This part closes a hobby servo's gear room and fixes the servo to its panel. Datum: seam with the middle case z 0, case centre x 0; mm.
- Middle case: outline 39.65x19.8, R1; its spigot, 37.55x17.5x0.7, enters from below.
- Four thread-forming 2 mm screws at (±17.6, ±7.6), tips at z 6.3.
- Panel top at z 0: cut-out 41.5x20.5, standard 4.5 holes on 48.5x10.
- Output axis x 10: wheel Ø17.05, z 2.2 to 6.2; bearing 6x10x2.5 from z 9.2, 80 N, inner ring Ø7.2 free; shaft Ø5.9; horn from z 13.
- Stop arm on that wheel: 1.5 wide, reach 7.1, z 6.2 to 8.2, toward +x at mid-travel. Stop it at 90 degrees each way against 0.78 N·m.
- Gear pins Ø2: x -1, tip z 10.9, 77 N, gear Ø14.8 up to z 8.8; x -10.15, tip z 10.7, gear Ø15.33 up to z 2, then Ø9.6 at most up to z 9.15.
- Label 10.2x15.4x0.15, centred x -8.
- 50,000 a year; dry use.

The part has to be a bearing housing, a bracket and a lid at once, so it is one PA6-GF30 moulding, parted under its ears. Walls and roof are 1.0 to 1.1 mm, since the wheel leaves little room.

The ears are 2.5 mm thick, each with a rib into the end wall. Their holes open outward through 2.6 mm slots.

The bearing is pressed into a 9.95 seat with 1.1 mm of wall round it. A Ø9 relief keeps the roof off the inner ring. Both gear pins enter 2.02 sockets; the more heavily loaded one bears 77/(2 x 1.6) = 24 MPa. A raised pad leaves 0.7 mm of roof over that socket, where the plain deck would leave 0.3.

Two lugs, 1.6 mm thick with a rib behind each, catch the stop arm from 5.3 mm out. The force is 780/6.2 = 126 N, and 126/(1.76 x 1.6) = 45 MPa on the lug, acceptable for moments.

The screws form their threads in 1.7 mm pilots, 7.2 deep. The label lies in a recess 0.2 deep, below the frame's edge.

The part in CadQuery (millimetres):

```python
"""Top case."""

import math
import cadquery as cq

BASE_L, CASE_W, CORNER_R = 40, 19.8, 1  # standard servo size, which tilts lead first into a cut-out of 41.5 x 20.5 in a 2 mm panel
MIDDLE_H = 20.1
SHOULDER_H = 9
DRAFT, DECK_DRAFT = 0.5, 2
SLOPE = math.tan(math.radians(DRAFT))
CASE_L = BASE_L - 2 * MIDDLE_H * SLOPE
TOP_WALL = 1.1
END_WALL = 1
FIT, CLEAR, LEAD_IN = 0.05, 0.1, 0.3  # play where a moulding locates, play where it only passes, entry chamfer
RING_PRESS = 0.05
MOULD_SLIP = 0.02
EDGE_R = 0.15
ROOT_R = 0.3
BLEND_R = 0.5
SCREW_X, SCREW_Y = 17.6, 7.6
SCREW_SPOTS = [(i * SCREW_X, j * SCREW_Y) for i in (-1, 1) for j in (-1, 1)]
PILOT_D = 1.7
PILOT_DEPTH = 7.2
MODULE, PINION_1_COUNT, WHEEL_2_COUNT = 0.3, 11, 50
OUTPUT_X, OUTPUT_CENTRES = 10, 11
CENTRE_X = OUTPUT_X - OUTPUT_CENTRES
SECOND_X = CENTRE_X - MODULE * (PINION_1_COUNT + WHEEL_2_COUNT) / 2
END_PLAY, FILM = 0.2, 0.05  # float of each stack between two mouldings; grease under each gear
PIN_D = 2
CENTRE_PIN_TOP = 10.9
SECOND_PIN_TOP = 10.7
WHEEL_1_FACE = 1
WHEEL_3_FACE = 2.2
OUTPUT_FACE = 4
PINION_1_FACE, PINION_2_FACE, PINION_3_FACE = 2, 3, 4.2
CUP_DEPTH = 2.85
CUP_HUB_L = 2.5
GEAR_FLOOR = -0.7
WHEEL_GAP = 0.45
GEAR_1_Z = GEAR_FLOOR + FILM
WHEEL_2_Z = GEAR_1_Z + WHEEL_1_FACE + WHEEL_GAP
PINION_2_Z = WHEEL_2_Z + CUP_DEPTH
PINION_3_Z = GEAR_1_Z + WHEEL_1_FACE + PINION_1_FACE + FILM
WHEEL_3_Z = PINION_3_Z + PINION_3_FACE
CENTRE_CEILING = WHEEL_3_Z + WHEEL_3_FACE + END_PLAY - 2 * FILM
SECOND_CEILING = PINION_2_Z + CUP_HUB_L + PINION_2_FACE + END_PLAY - FILM
BEARING_D = 10
BEARING_W = 2.5
RELIEF_D = 9
RELIEF_H = 0.2
OUTPUT_Z, UPPER_BEARING_Z = 2.2, 9.2  # undersides of the two bearings
DOG_W = 1.5
SHOULDER_R, STEP_L, STEP_W, STEP_TOP = 0.3, 38.8, 18.8, 9.4
DECK_W, DECK_R, DECK_WAIST_R, DECK_END, DECK_TOP = 17.4, 9.2, 3, -14.2, 11.4
FRAME_L, FRAME_TOP, PAD_X, PAD_R = 12.4, 11.8, -1.5, 3.2
BULGE_X, BULGE_R, BULGE_TOP, BULGE_EDGE, BULGE_BLEND = -11.3, 5.4, 11, 0.5, 1
RING_D, RING_TOP, CAP_D, CAP_TOP, SHAFT_HOLE = 13, 12.4, 10.6, 13, 6.2
LABEL_L = 10.2
LABEL_W = 15.4
LABEL_R = 0.3
LABEL_GAP = 0.1
LABEL_X, LABEL_Z = DECK_END + FRAME_L / 2, FRAME_TOP - 0.2
EAR_SPAN, EAR_W, EAR_T, EAR_R = 54.6, 18.4, 2.5, 1.8
MOUNT_L, MOUNT_W, MOUNT_D, MOUNT_SLOT, MOUNT_EDGE = 48.5, 10, 4.5, 2.6, 0.25  # standard-servo pattern 48.5 x 10
RIB_W, RIB_H = 1.2, 1.7
TOP_BOSS_R, PIN_BOSS_D, BEARING_BOSS_D = 2, 4.4, 12.2
LUG_T, LUG_Y, LUG_RIB_L, LUG_RIB_T = 1.6, 5.3, 4.5, 1  # end stops
LUG_Z = OUTPUT_Z + OUTPUT_FACE + 2 * END_PLAY


def level(z, x=0):
    """A workplane at height z, with its origin at x."""
    return cq.Workplane("XY", origin=(x, 0, z))


def from_below(z, x=0):
    """A workplane that looks down, for holes drilled upwards."""
    return cq.Workplane(cq.Plane(origin=(x, 0, z), xDir=(1, 0, 0), normal=(0, 0, -1)))


def within(x0, x1, y, z0=-1, z1=1):
    """Selects what is centred between x0 and x1, -y and y, z0 and z1."""
    return cq.selectors.BoxSelector((x0, -y, z0), (x1, y, z1))


def rounded(length, width, radius):
    return cq.Sketch().rect(length, width).vertices().fillet(radius)


def room_outline(length, width, boss_r, blend):
    """The inside of a case section, with a screw boss in each corner."""
    boss_x, boss_y = SCREW_X - boss_r, SCREW_Y - boss_r
    return (
        cq.Sketch()
        .rect(length, width)
        .rarray(2 * (SCREW_X + boss_r), 2 * (SCREW_Y + boss_r), 2, 2)
        .rect(4 * boss_r, 4 * boss_r, mode="s")
        .reset()
        .vertices(within(-boss_x - 0.01, boss_x + 0.01, boss_y + 0.01))
        .fillet(boss_r)
        .reset()
        .vertices("<X or >X or <Y or >Y")
        .fillet(blend)
        .reset()
    )


def deck_outline(wall=0):
    """The raised deck, or the hollow a wall inside it: square at the label, round at the shaft."""
    end = DECK_END + wall
    return (
        cq.Sketch()
        .push([((end + OUTPUT_X) / 2, 0)])
        .rect(OUTPUT_X - end, DECK_W - 2 * wall)
        .reset()
        .push([(OUTPUT_X, 0)])
        .circle(DECK_R - wall)
        .clean()
        .reset()
        .vertices(within(0, OUTPUT_X - 0.01, CASE_W))
        .fillet(DECK_WAIST_R)
        .reset()
        .vertices("<X")
        .fillet(BLEND_R)
        .reset()
    )


def with_bulge(outline):
    """An outline that ends at the deck's end, with the bulge and the blends by which it runs into that end."""
    return (
        outline.reset()
        .push([(BULGE_X, 0)])
        .circle(BULGE_R)
        .clean()
        .reset()
        .vertices(within(DECK_END - 0.01, DECK_END + 0.01, BULGE_R))
        .fillet(BULGE_BLEND)
        .reset()
    )


def deck_cove():
    """The cove at the foot of deck and bulge, as far as the step under them is flat."""
    return (
        level(STEP_TOP)
        .placeSketch(with_bulge(deck_outline()))
        .extrude(2 * ROOT_R, taper=DECK_DRAFT)
        .union(level(STEP_TOP - ROOT_R / 2).box(2 * CASE_L, 2 * CASE_W, ROOT_R))
        .edges(within(-CASE_L / 2, CASE_L / 2, CASE_W / 2, STEP_TOP - 0.001, STEP_TOP + 0.001))
        .fillet(ROOT_R)
        .intersect(
            level(SHOULDER_H)
            .placeSketch(rounded(STEP_L - 2 * EDGE_R, STEP_W - 2 * EDGE_R, BLEND_R - EDGE_R))
            .extrude(DECK_TOP - SHOULDER_H)
        )
    )


# skirt, shoulder and the small step on it
top = (
    level(0)
    .placeSketch(rounded(CASE_L, CASE_W, CORNER_R))
    .extrude(SHOULDER_H, taper=DRAFT)
    .faces(">Z").edges().fillet(SHOULDER_R)
)
step = level(SHOULDER_H).placeSketch(rounded(STEP_L, STEP_W, BLEND_R)).extrude(STEP_TOP - SHOULDER_H)
top = top.union(step).faces(">Z").edges().fillet(EDGE_R)

# raised deck, label frame and the pad over the centre pin
deck = level(STEP_TOP).placeSketch(deck_outline()).extrude(DECK_TOP - STEP_TOP, taper=DECK_DRAFT)
top = top.union(deck).faces(">Z").edges().fillet(EDGE_R)
inset = (DECK_TOP - STEP_TOP) * math.tan(math.radians(DECK_DRAFT))
frame_outline = (
    cq.Sketch()
    .push([(LABEL_X, 0)])
    .rect(FRAME_L - 2 * inset, DECK_W - 2 * inset)
    .reset()
    .vertices()
    .fillet(BLEND_R - inset)
    .reset()
    .push([(PAD_X, 0)])
    .circle(PAD_R)
    .clean()
    .reset()
    .vertices(within(LABEL_X, PAD_X, PAD_R))
    .fillet(BLEND_R)
    .reset()
)
frame = level(DECK_TOP - 2 * EDGE_R).placeSketch(frame_outline).extrude(FRAME_TOP - DECK_TOP + 2 * EDGE_R)
top = top.union(frame).faces(">Z").edges().fillet(EDGE_R)
top = top.cut(
    level(LABEL_Z, LABEL_X)
    .placeSketch(rounded(LABEL_L + 2 * LABEL_GAP, LABEL_W + 2 * LABEL_GAP, LABEL_R + LABEL_GAP))
    .extrude(FRAME_TOP - LABEL_Z)
)

# bulge beyond the label
bulge_root = cq.Sketch().push([(DECK_END + BULGE_R, 0)]).rect(2 * BULGE_R, DECK_W - 4 * BLEND_R)
bulge = (
    level(STEP_TOP)
    .placeSketch(with_bulge(bulge_root))
    .extrude(BULGE_TOP - STEP_TOP, taper=DECK_DRAFT)
    .faces(">Z")
    .edges(within(-CASE_L, DECK_END + CLEAR, CASE_W, STEP_TOP, CAP_TOP))
    .fillet(BULGE_EDGE)
)
top = top.union(bulge).union(deck_cove())

# two rings round the shaft
rings = (
    level(DECK_TOP, OUTPUT_X)
    .circle(RING_D / 2)
    .extrude(RING_TOP - DECK_TOP)
    .union(level(RING_TOP, OUTPUT_X).circle(CAP_D / 2).extrude(CAP_TOP - RING_TOP))
)
top = (
    top.union(rings)
    .edges(within(OUTPUT_X - 0.01, OUTPUT_X + 0.01, 0.01, DECK_TOP - 0.01, CAP_TOP + 0.01))
    .fillet(EDGE_R)
)

# mounting ears with their open holes, and a rib on each
ears = (
    level(0)
    .placeSketch(rounded(EAR_SPAN, EAR_W, EAR_R))
    .extrude(EAR_T)
    .cut(level(0).rarray(MOUNT_L, MOUNT_W, 2, 2).circle(MOUNT_D / 2).extrude(EAR_T))
    .cut(level(0).rarray(EAR_SPAN, MOUNT_W, 2, 2).rect(EAR_SPAN - MOUNT_L, MOUNT_SLOT).extrude(EAR_T))
    .edges("|Z")
    .filter(lambda e: abs(abs(abs(e.Center().y) - MOUNT_W / 2) - MOUNT_SLOT / 2) < 0.001)
    .fillet(MOUNT_EDGE)
    .faces(">Z").edges().fillet(EDGE_R)
)
root, tip = CASE_L / 2 - END_WALL / 2, EAR_SPAN / 2 - 2 * EDGE_R
ribs = (
    cq.Workplane("XZ")
    .polyline([(-tip, EAR_T / 2), (tip, EAR_T / 2), (tip, EAR_T), (root, EAR_T + RIB_H), (-root, EAR_T + RIB_H), (-tip, EAR_T)])
    .close()
    .extrude(RIB_W / 2, both=True)
    .edges(within(-EAR_SPAN, EAR_SPAN, CASE_W, EAR_T + CLEAR, EAR_T + RIB_H - CLEAR))
    .fillet(ROOT_R)
)
# cove where each ear meets the wall
cove = CASE_L / 2 - EAR_T * SLOPE + ROOT_R
cove_top = cove - math.sqrt(ROOT_R**2 - FIT**2)
cove_mid = ROOT_R * math.sqrt(0.5)
ear_cove = (
    cq.Workplane("XZ")
    .moveTo(-cove, EAR_T)
    .lineTo(cove, EAR_T)
    .threePointArc((cove - cove_mid, EAR_T + ROOT_R - cove_mid), (cove_top, EAR_T + ROOT_R - FIT))
    .lineTo(-cove_top, EAR_T + ROOT_R - FIT)
    .threePointArc((-cove + cove_mid, EAR_T + ROOT_R - cove_mid), (-cove, EAR_T))
    .close()
    .extrude(CASE_W / 2 - CORNER_R, both=True)
)
top = top.union(ears).union(ribs).union(ear_cove)

# gear room, under the shoulder, the deck and the bulge
ceiling = DECK_TOP - TOP_WALL
room = (
    level(0)
    .placeSketch(room_outline(CASE_L - 2 * END_WALL, CASE_W - 2 * TOP_WALL, TOP_BOSS_R, BLEND_R))
    .extrude(STEP_TOP - TOP_WALL, taper=DRAFT)
    .faces(">Z").edges().fillet(ROOT_R)
)
under_deck = (
    level(STEP_TOP - TOP_WALL)
    .placeSketch(deck_outline(TOP_WALL))
    .extrude(DECK_TOP - STEP_TOP)
    .faces(">Z").edges().fillet(ROOT_R)
)
under_bulge = (
    level(STEP_TOP - TOP_WALL, BULGE_X)
    .circle(BULGE_R - TOP_WALL)
    .extrude(BULGE_TOP - STEP_TOP)
    .faces(">Z").edges().fillet(ROOT_R)
)
top = top.cut(room).cut(under_deck).cut(under_bulge)

# two lugs that end the stop dog's travel, each with a rib behind it
wall_y, deck_y, under_step = (CASE_W - TOP_WALL) / 2, DECK_R - TOP_WALL / 2, STEP_TOP - TOP_WALL / 2
lug_x = OUTPUT_X - DOG_W / 2
lug = (
    cq.Workplane("YZ", origin=(lug_x, 0, 0))
    .polyline([(LUG_Y, LUG_Z), (wall_y, LUG_Z), (wall_y, STEP_TOP - TOP_WALL), (deck_y, under_step), (deck_y, ceiling), (LUG_Y, ceiling)])
    .close()
    .extrude(-LUG_T)
)
lug_rib = cq.Workplane("XY", origin=(lug_x - LUG_RIB_L, LUG_Y, LUG_Z)).box(LUG_RIB_L, LUG_RIB_T, ceiling - LUG_Z, centered=False)
lug = lug.union(lug_rib)
top = top.union(lug).union(lug.mirror("XZ"))

# press seat of the upper bearing, relieved over its inner ring
top = top.union(level(UPPER_BEARING_Z, OUTPUT_X).circle(BEARING_BOSS_D / 2).extrude(ceiling - UPPER_BEARING_Z))
seat, seat_r = UPPER_BEARING_Z + BEARING_W, (BEARING_D - RING_PRESS) / 2
top = top.cut(
    cq.Workplane("XZ", origin=(OUTPUT_X, 0, 0))
    .polyline([(0, UPPER_BEARING_Z), (seat_r + LEAD_IN, UPPER_BEARING_Z), (seat_r, UPPER_BEARING_Z + LEAD_IN), (seat_r, seat), (RELIEF_D / 2, seat),
               (RELIEF_D / 2, seat + RELIEF_H), (SHAFT_HOLE / 2, seat + RELIEF_H), (SHAFT_HOLE / 2, CAP_TOP), (0, CAP_TOP)])
    .close()
    .revolve(360, (0, 0, 0), (0, 1, 0))
)

# sockets that slip over the two gear pins
for x, mouth, pin_top in ((CENTRE_X, CENTRE_CEILING, CENTRE_PIN_TOP), (SECOND_X, SECOND_CEILING, SECOND_PIN_TOP)):
    top = (
        top.union(level(mouth, x).circle(PIN_BOSS_D / 2).extrude(ceiling - mouth))
        .copyWorkplane(from_below(mouth, x))
        .cskHole(PIN_D + MOULD_SLIP, PIN_D + 2 * LEAD_IN, 90, pin_top + END_PLAY - mouth)
    )

# pilot holes of the case screws
top = (
    top.copyWorkplane(from_below(0))
    .pushPoints(SCREW_SPOTS)
    .cskHole(PILOT_D, PILOT_D + 2 * LEAD_IN, 90, PILOT_DEPTH)
)

result = top
```
